At the top of a moving mast stage, a cross web carries the chain sheaves and two rams push the stage up. The web can't reach the rams, because they stand in its way. Your part takes the force across, one on each side.

Measure y from the mast's centreline, x forward from the front of the stage's rails, and z down from the head plate's underside.

- Web: ends at y 287, rear face at x 15.7, 120 mm high from the head plate down.
- Ram: 40 mm diameter, centre at y 310, x 42. It pushes the head plate up with 22.5 kN at most.
- Stage rail: front face y 262 to 302, with a 3 mm packing plate on it.
- A fixed rail, which the stage slides past, has its face at x 0 from y 305 to 345.
- Head plate: ends at y 339.

Indoor, dusty. 400 a year.

Between the packing plate and the web there is 12.7 mm, and the ram's rear side lies 6 mm ahead of the web's rear face. A flat 12.7 mm plate of S355 therefore passes behind the ram and laps the web's end by 19 mm. It is laser-cut and welded to web, packing and head plate.

From the middle of the lap to the ram is 32.5 mm, so 22.5 kN makes 0.73 kNm. The plate is 130 mm high there and bends with 0.73 kNm / 35,800 mm³ = 20 MPa in its own plane. The height is mostly for weld length. It also ends 10 mm below the web, which leaves a ledge for a fillet.

From y 296 the lower edge slopes up, as the moment fades toward the ram. The outer end stops 6 mm short of the head plate's edge, again for a weld. The packing keeps it 3 mm off the fixed rail as the stage rises.

The part in build123d (millimetres):

```python
"""Head gusset. x is the brief's y; y is the height above the floor, with the head plate's underside at 1915; z runs back from the web's rear face to the packing. The other side's gusset is the same plate turned round."""

import math
from build123d import *

T13 = 12.7
RAIL_FLANGE = 40
RAIL_GAP = 3
OUTER_Y, MIDDLE_Y, INNER_Y, CARRIAGE_Y = (345 - k * (RAIL_FLANGE + RAIL_GAP) for k in range(4))
HEAD_Z = 1915
HEAD_HALF = OUTER_Y - 6
HEAD_WEB_Z = 1795
HEAD_GUSSET_Y, HEAD_GUSSET_Z = (MIDDLE_Y - RAIL_FLANGE + 6, MIDDLE_Y - 6), HEAD_WEB_Z - 10  # from where to where the gusset lies on the packing, and its lower edge


def rounded(corners):
    """A polygon's face; a corner given as (x, y, r) has that radius."""
    points, ends = [Vector(*c[:2]) for c in corners], []
    for k, (corner, p) in enumerate(zip(corners, points)):
        r = corner[2] if len(corner) > 2 else 0
        a, b = (points[k - 1] - p).normalized(), (points[(k + 1) % len(points)] - p).normalized()
        half = math.radians(a.get_angle(b)) / 2
        ends.append((p + a * (r / math.tan(half)), p + (a + b).normalized() * (r / math.sin(half) - r), p + b * (r / math.tan(half))) if r else (p, None, p))
    edges = []
    for (start, middle, end), following in zip(ends, ends[1:] + ends[:1]):
        if middle is not None:
            edges.append(Edge.make_three_point_arc(start, middle, end))
        if (following[0] - end).length > 1e-6:
            edges.append(Edge.make_line(end, following[0]))
    face = Face(Wire(edges))
    return face if face.normal_at().Z > 0 else -face


def outline(*corners, mode=Mode.ADD):
    add(rounded(corners), mode=mode)


(inner, outer), end = HEAD_GUSSET_Y, HEAD_HALF - 6
with BuildPart() as gusset:  # it carries the web on behind the ram
    with BuildSketch():
        outline((inner, HEAD_GUSSET_Z), (outer, HEAD_GUSSET_Z), (end, HEAD_Z - 30, 20), (end, HEAD_Z), (inner, HEAD_Z))
    extrude(amount=T13)

result = gusset.part
```
